A gimbal's circuit board sits on a flat deck under a screwed lid, inside a drone that lands on the sea. The joint between deck and lid needs a seal. Positions are from the centre of the deck.

- Deck and lid rim are both 98 × 100 mm, with 4 mm corners. The rim is 2 mm wide.
- Four posts of the lid, 4.2 mm thick, stand on the deck and hold the rim 2 mm above it. They lie at x −22 and 43, y ±44, and each is ringed by a boss of 8.2 mm that ends level with the rim.
- Water must not pass the rim, nor reach the inside along the screws in the posts.
- The board, 64 × 72 mm, stands in the middle and must stay clear.
- The lid is thin plastic and must not be bowed by the seal.
- 400 a year, replaced whenever the lid has been opened.

The lid is thin, so the seal must be soft: closed-cell foam, which takes up no water. A sheet of 3 mm squeezed into the 2 mm gap is compressed by a third. Laser cutting needs no tool and makes spares one at a time.

The outline follows the deck. On the two sides without posts a band of 4 mm covers the 2 mm rim with room for misplacement. On the other two the band is 10.5 mm wide, because the bosses reach in to 39.9 mm from the centre and the foam must lie under all of them. The opening is thus 90 × 79 mm, still clear of the board.

The post holes are 4.4 mm, a slip fit that also locates the gasket. Each boss presses a closed ring of foam round its post, which seals the screw.

The model, in build123d:

```python
"""Payload gasket."""

from build123d import *

GASKET_T = 3
FRAME_X = (255, 353)
FRAME_HALF = 50
FRAME_SCREWS = [(x, y) for x in (282, 347) for y in (-44, 44)]
CUT = Mode.SUBTRACT
BOX_SIZE = (FRAME_X[1] - FRAME_X[0], 2 * FRAME_HALF)
BOX_MIDDLE = (sum(FRAME_X) / 2, 0)
outer = (*BOX_SIZE, 4)
inner = (BOX_SIZE[0] - 8, BOX_SIZE[1] - 21, 2)
holes = [(x - BOX_MIDDLE[0], y) for x, y in FRAME_SCREWS]
hole_d = 4.4

with BuildPart() as seal:
    with BuildSketch():
        RectangleRounded(*outer)
        RectangleRounded(*inner, mode=CUT)
        with Locations(*holes):
            Circle(hole_d / 2, mode=CUT)
    extrude(amount=GASKET_T)

result = seal.part
```
